A 66 kg circuit breaker rolls into its cradle on four rollers a side. This part, on the right, supports the inner ends of the roller pins, whose outer ends sit in a 3 mm steel side plate. From the cradle's front edge and underside, the 8 mm pins lie 10, 113, 226.5 and 267 mm back and 104.5 mm up; the rollers are 22 mm in diameter and 11.4 mm long. The breaker's runner passes over them at 115.5 mm. A 14 mm round stud on the breaker travels underneath, its top at 86.5 mm and 8 to 18 mm from the plate, and must find a track that stops the breaker rearing. The stud may push up with 650 N, and one roller then carries about 1,000 N. The breaker's side is 18 mm from the plate. We need 4,000 a year, and 4,000 of the opposite hand.

A pin held only in a 3 mm plate would tilt under its roller, so its inner end needs a second support. Standard bright steel angle, 25 x 15 x 3 mm, gives that and the track in one section. It needs only sawing to 275 mm, drilling, reaming and zinc plating.

The short leg lies level at the bottom, with its edge against the side plate. The long leg stands 12 mm from the plate, which leaves the 11.4 mm rollers 0.6 mm of play. Its top is at 112 mm, 3.5 mm below the runner. The level leg's underside is at 87 mm, so the stud runs 0.5 mm below it and touches only when the breaker tries to lift.

Four 8 mm holes take the roller pins. Three 7 mm holes take spacing studs to the plate; one of them, 251 mm back, backs up the rear end of the track, where the stud pushes hardest. The holes are reamed together with the side plate so that the pins stand square.

The model, in CadQuery:

```python
"""Rail. Bright angle 25 x 15 x 3, DIN 59370."""

import cadquery as cq

RAIL_Y, RAIL_Z, RAIL_W, RAIL_T = (1, 276), (87, 112), 15, 3
ROLLER_Z = 104.5
ROLLERS = [(y, ROLLER_Z) for y in (10, 113, 226.5, 267)]
RAIL_STUDS = [(y, 94.5) for y in (25.5, 49.5, 251)]


def drill(start, end, d, centres):
    return cq.Workplane("YZ", origin=(start, 0, 0)).pushPoints(centres).circle(d / 2).extrude(end - start)


low, high = RAIL_Z
result = (
    cq.Workplane("XZ", origin=(0, RAIL_Y[1], 0))
    .polyline([(0, low), (-RAIL_W, low), (-RAIL_W, high), (RAIL_T - RAIL_W, high), (RAIL_T - RAIL_W, low + RAIL_T), (0, low + RAIL_T)])
    .close()
    .extrude(RAIL_Y[1] - RAIL_Y[0])
    .cut(drill(-RAIL_W, RAIL_T - RAIL_W, 8, ROLLERS))
    .cut(drill(-RAIL_W, RAIL_T - RAIL_W, 7, RAIL_STUDS))
)
```
